Where a 26 mm conduit leaves a robot's turntable through an opening in its side wall, it needs a shield against knocks and a fixed point before it bends toward the arm. The opening measures 116 x 44 mm. From a datum 4 mm beside its centre, the wall has M6 threads, 14 deep, at ±79 and ±30. Spacers 34 mm long stand on them, and the conduit runs lengthwise in that gap. One saddle, 2 mm thick with two holes 52 apart, holds the conduit 52 mm from the datum, on the side away from the opening's offset; with the conduit in it, it stands about 28 mm high. Dust and splashes are normal, and 300 are needed a year.

Shield and fixed point can be one flat plate if the saddle hangs from its inner face. The conduit then lies hidden in the 34 mm gap, with over 5 mm left between saddle and wall.

The plate is 174 x 76 mm, which covers the whole opening and leaves 8 mm from each screw to the edge. Four 6.6 mm holes take M6 x 50 screws through plate and spacers, reaching 10 mm into the wall.

The saddle's two M6 threads are cut in the plate itself, so no nuts show outside. That sets the thickness: at 6 mm, an M6 x 8 screw through the 2 mm saddle fills the thread and ends flush. S235 is laser-cut, tapped and powder-coated, with no bends.

The part in FreeCAD (millimetres):

```python
"""Cable plate."""

import FreeCAD as App
import Part
from FreeCAD import Vector

CLEAR = {3: 3.4, 4: 4.5, 5: 5.5, 6: 6.6, 8: 9, 10: 11, 12: 13.5, 16: 17.5}                   # ISO 273 medium
SADDLE_PITCH = 52


def grid_of(w, h):
    return [(i * w / 2, j * h / 2) for i, j in ((-1, -1), (1, -1), (1, 1), (-1, 1))]


def oblong(w, h, r, thickness):
    box = Part.makeBox(w, h, thickness, Vector(-w / 2, -h / 2, 0))
    corners = [e for e in box.Edges if e.BoundBox.ZLength > thickness / 2]
    return box.makeFillet(r, corners)


CABLE_PLATE = (174, 76)
CABLE_PLATE_SCREWS, CABLE_SADDLE = grid_of(CABLE_PLATE[0] - 16, CABLE_PLATE[1] - 16), -52
thickness = 6
holes = [(CLEAR[6], CABLE_PLATE_SCREWS)]                                                     # (diameter, places)
tapped = [(6, [(CABLE_SADDLE, way * SADDLE_PITCH / 2) for way in (-1, 1)])]                  # (size, places)

piece = oblong(*CABLE_PLATE, 4, thickness)
for d, places in holes + tapped:
    for x, y in places:
        piece = piece.cut(Part.makeCylinder(d / 2, thickness + 2, Vector(x, y, -1)))

result = piece
Part.show(result)
```
